A linear drive in a leg exoskeleton rocks by up to 5 degrees as its lever swings, and this part carries it. Take the rocking axis, where it crosses the drive's centreline, as the datum. The drive's body is 42 mm wide over two flats and otherwise round there, with a radius of 23. It keeps that radius from 12 mm below the axis to 10 above, and tapers to a radius of 16 at 19 below and of 18 at 15 above. On each side it turns on an 8 mm pin in a flanged bush, 10 mm outside, with a 1 mm flange against the flat. The frame's edge lies 50 mm from the axis and is only 14 mm wide at its narrowest. It has two M6 threads, 20 mm above and below the axis. The drive pushes and pulls along its own length with up to 2.1 kN. Use is indoors; four a year.

The thrust acts 50 mm from the bolted face, so the yoke is a bracket in bending, with 2.1 × 50 = 105 N m at its foot. I make the foot 56 mm high and 14 wide, to match the frame's edge. The upper or lower M6 then sees about 2.1 kN, well under its preload.

An 8 mm bar crosses the foot and carries two ears. The gap between them is 44.2 mm: the 42 mm body, two flanges of 1 mm and 0.2 of play. The bar's face is 26 mm from the axis, so the round body clears it by 3. The M6 heads are 6 high and sit 20 from the axis, where the body tapers. I sink each in a counterbore 11 wide and 1 deep, so it stands 5 above that face. Flat on the face, the lower head would have just 0.35 mm of room beside the taper with the drive upright, and the play in its 6.6 mm hole can take 0.2 of that. Rocked 5 degrees with its top toward the bar, the drive would use up that room and run 0.2 into the upper head. The counterbores leave about 0.4 at the tightest spot, even at full rock and with the play taken up. Each ear is 7.9 thick and 22 high. Half the thrust at 26 mm puts about 43 MPa on its root, which is rounded as well.

It's milled from 7075, in outline from two sides and then between the ears. Both 10 mm bush seats are reamed in line, as the drive would bind on a crooked axis.

The part in CadQuery (millimetres):

```python
"""Trunnion yoke."""

import cadquery as cq

CLEAR = {2.5: 2.9, 3: 3.4, 4: 4.5, 5: 5.5, 6: 6.6, 8: 9}
YOKE_DEPTH, YOKE_GAP, YOKE_W, YOKE_H, YOKE_BOLT = 50, 44.2, 60, 56, 20
PIN_BUSH_D = 10
TONGUE = 14

YOKE_BAR = (16 - YOKE_DEPTH, 24 - YOKE_DEPTH)

(back, face), half = YOKE_BAR, YOKE_H / 2
bolts = [(0, -YOKE_BOLT), (0, YOKE_BOLT)]

yoke = (
    cq.Workplane("YZ")
    .polyline([(back, -half), (face, -half), (face, -11), (11, -11), (11, 11), (face, 11), (face, half), (back, half)])
    .close()
    .extrude(YOKE_W / 2, both=True)
    .edges("|X and >Y")
    .fillet(10)
    .edges(cq.selectors.BoxSelector((-1, face - 1, -12), (1, face + 1, 12)))
    .fillet(8.5)
)

tongue = (
    cq.Workplane("XY", origin=(0, -YOKE_DEPTH, 0))
    .box(TONGUE, back + YOKE_DEPTH, YOKE_H, centered=(True, False, True))
)
gap = (
    cq.Workplane("XY", origin=(0, face, 0))
    .box(YOKE_GAP, 20 - face, YOKE_H, centered=(True, False, True))
)
yoke = yoke.union(tongue).cut(gap)

yoke = yoke.cut(cq.Workplane("YZ").circle(PIN_BUSH_D / 2).extrude(YOKE_W, both=True))
yoke = yoke.cut(cq.Workplane("XZ").pushPoints(bolts).circle(CLEAR[6] / 2).extrude(YOKE_DEPTH))
yoke = yoke.cut(cq.Workplane("XZ").pushPoints(bolts).circle(11 / 2).extrude(1 - face))  # sinks the screws' heads clear of the rocking drive

result = yoke
```
